A plastic battery box, 112 x 70 mm with 5 mm corners, is screwed to the outside of a robot's flat connector panel, and the joint between them must keep water out to IP67. From the box's centre, M4 screws pass at (±51, 0) and (±26, ±30). The panel also has holes that open under the box: an 8 mm one for the battery lead at (0, -20.5), which must stay free, and four M3 threads at (±42, -12) and (±42, 28), which may be covered. Coolant and oil mist reach the joint. The yearly need is 400.

Two flat faces and oily coolant suggest a flat ring of nitrile. It is laser cut from 1 mm sheet, which needs no tool at 400 a year.

The outside follows the box, 112 x 70 mm. The opening is 92 x 50 mm, which leaves a band 10 mm wide all round. The lead hole sets the limit at the bottom: its edge lies 24.5 mm below centre and the opening's edge 25 mm, so the lead just stays free.

The screws pass through the middle of the band in 4.5 mm holes. At each screw 2.75 mm of rubber remains on each side, the narrowest place. Two of the M3 threads end under the band and the other two inside the ring, so water would have to pass the rubber to reach any of them.

CAD program (FreeCAD, mm):

```python
"""Battery box gasket."""

import FreeCAD as App
import Part
from FreeCAD import Vector

GASKET = 1
CLEARANCE = {3: 3.4, 4: 4.5, 5: 5.5, 6: 6.6, 8: 9, 10: 11, 12: 13.5, 16: 18}


def both_sides(*points):
    """The points, and their mirror images in the x axis."""
    return (*points, *((x, -y, *rest) for x, y, *rest in reversed(points) if y))


BATTERY_BOX = (112, 70, 20)
BOX_HOLES = both_sides((51, 0), (26, 30), (-26, 30), (-51, 0))
BOX_SEAL = 10


def rounded_plate(length, width, radius):
    """A plate of the gasket's thickness, centred on the z axis, with round corners."""
    plate = Part.makeBox(length, width, GASKET, Vector(-length / 2, -width / 2, 0))
    corners = [e for e in plate.Edges if e.BoundBox.ZLength > GASKET / 2]
    return plate.makeFillet(radius, corners)


outer = rounded_plate(BATTERY_BOX[0], BATTERY_BOX[1], 5)
opening = rounded_plate(BATTERY_BOX[0] - 2 * BOX_SEAL, BATTERY_BOX[1] - 2 * BOX_SEAL, 3)
holes = [Part.makeCylinder(CLEARANCE[4] / 2, GASKET, Vector(x, y, 0)) for x, y in BOX_HOLES]

result = outer.cut([opening] + holes)
Part.show(result)
```
